Part wanted: the lever on top of an elevon, by which a pushrod turns it. There are two in each aircraft, so 600 a year; one shape should serve both sides.

Datum is the hinge axis, with the elevon level. The elevon is a light wooden strip, 29 mm deep behind the axis. Its top starts at the axis's height and falls 2.3 mm toward the trailing edge. It may be drilled, and its underside is free too. The hinge tape, 0.05 mm thick, covers its top as far as 10.2 mm behind the axis, and is stuck on after the lever.

The pushrod comes from ahead and ends in a clevis with a 1.5 mm pin and a 2.3 mm gap between its legs. The pin's axis must lie 16 mm above the hinge axis and 3 mm behind it. The servo gives 0.35 N m on a 12 mm arm, so the rod can push or pull with 29 N. Play at the pin shows up directly as play in the elevon. Expect rain and dust.

With the pin 16.3 mm from the hinge and the servo's arm at 12 mm, the lever multiplies torque by about 1.36. What remains is to get 29 N into soft wood.

The foot is 20 × 10 mm, and its underside follows the elevon's slope. Two 2.4 mm holes, 13 mm apart, take M2 screws through the elevon to a backing plate, so the wood is clamped and no thread pulls in it. The foot starts 7 mm behind the axis, so it stands 3.2 mm into the hinge tape's place. The tape's rear edge therefore gets a notch 21 mm wide and 3.5 mm deep before it is stuck on; about 6 mm of tape still holds the elevon in front of the foot.

The upright leans forward from the foot to the pin. It is 4.2 mm thick at the root and about 9 mm deep; 29 N × 15 mm over 54 mm³ gives 8 MPa. Toward the top it thins to 2 mm, which fits the 2.3 mm clevis.

I sinter it from PA12. Sintered holes are not accurate enough for a pin without play, so the eye comes out tight and is drilled to 1.55 mm. The shape is symmetrical and fits left and right.

CAD program (build123d, mm):

```python
"""Horn."""

import math
from build123d import *

EDGE_THICK = 6
ELEVON_CHORD = 29.5
ELEVON_EDGE = 1.4
ELEVON_BEVEL = 24
HINGE_GAP = 1.5
ARM_THICK = 2
LINK_EYE_D = 1.55
HORN_PIN, HORN_BASE_V, HORN_BASE, HORN_BASE_TOP, HORN_SCREWS_APART = (-3, 16), -12, (20, 10), 1.2, 13
HORN_ROOT_THICK = 4.2
HORN_TAPER_TO = 12.5
SCREW_HOLE_D = 2.4


def tan(degrees):
    return math.tan(math.radians(degrees))


SIDES = (1, -1)  # right, left
HORN_SCREWS = [(side * HORN_SCREWS_APART / 2, HORN_BASE_V) for side in SIDES]


def elevon_section(inset=0):
    """From the upper front corner, over the trailing edge, to the foot of the bevel."""
    front, back = -HINGE_GAP / 2 - inset, inset - ELEVON_CHORD
    return [(front, -inset), (back, (ELEVON_EDGE - EDGE_THICK) / 2 - inset), (back, inset - (ELEVON_EDGE + EDGE_THICK) / 2),
            (front - round(EDGE_THICK * tan(ELEVON_BEVEL), 1), inset - EDGE_THICK)]


def elevon_strip(start, length, inset=0):
    with BuildPart() as strip:
        with BuildSketch(Plane.YZ.offset(start)):
            Polygon(*elevon_section(inset), align=None)
        extrude(amount=length)
    return strip.part


v, z = HORN_PIN
with BuildPart() as horn:
    with BuildSketch(Plane.XY.offset(HORN_BASE_TOP)):
        with Locations((0, HORN_BASE_V)):
            RectangleRounded(*HORN_BASE, 3)
    extrude(amount=-4)
    with BuildSketch(Plane.YZ):
        Polygon((HORN_BASE_V - 4.5, 0.5), (HORN_BASE_V + 4.5, 0.5), (v + 2.3, z - 0.7), (v - 2, z + 1.3), align=None)
        with Locations(HORN_PIN):
            Circle(2.5)
            Circle(LINK_EYE_D / 2, mode=Mode.SUBTRACT)
    extrude(amount=HORN_ROOT_THICK / 2, both=True)
    with BuildSketch(Plane.XZ):
        Polygon((HORN_ROOT_THICK / 2, HORN_BASE_TOP + 1), (HORN_ROOT_THICK, HORN_BASE_TOP + 1), (HORN_ROOT_THICK, 2 * z), (ARM_THICK / 2, 2 * z), (ARM_THICK / 2, HORN_TAPER_TO), align=None)
        mirror(about=Plane.YZ)
    extrude(amount=ELEVON_CHORD, both=True, mode=Mode.SUBTRACT)
    add(elevon_strip(-20, 40), mode=Mode.SUBTRACT)
    with Locations(*HORN_SCREWS):
        Hole(SCREW_HOLE_D / 2)

result = horn.part
```
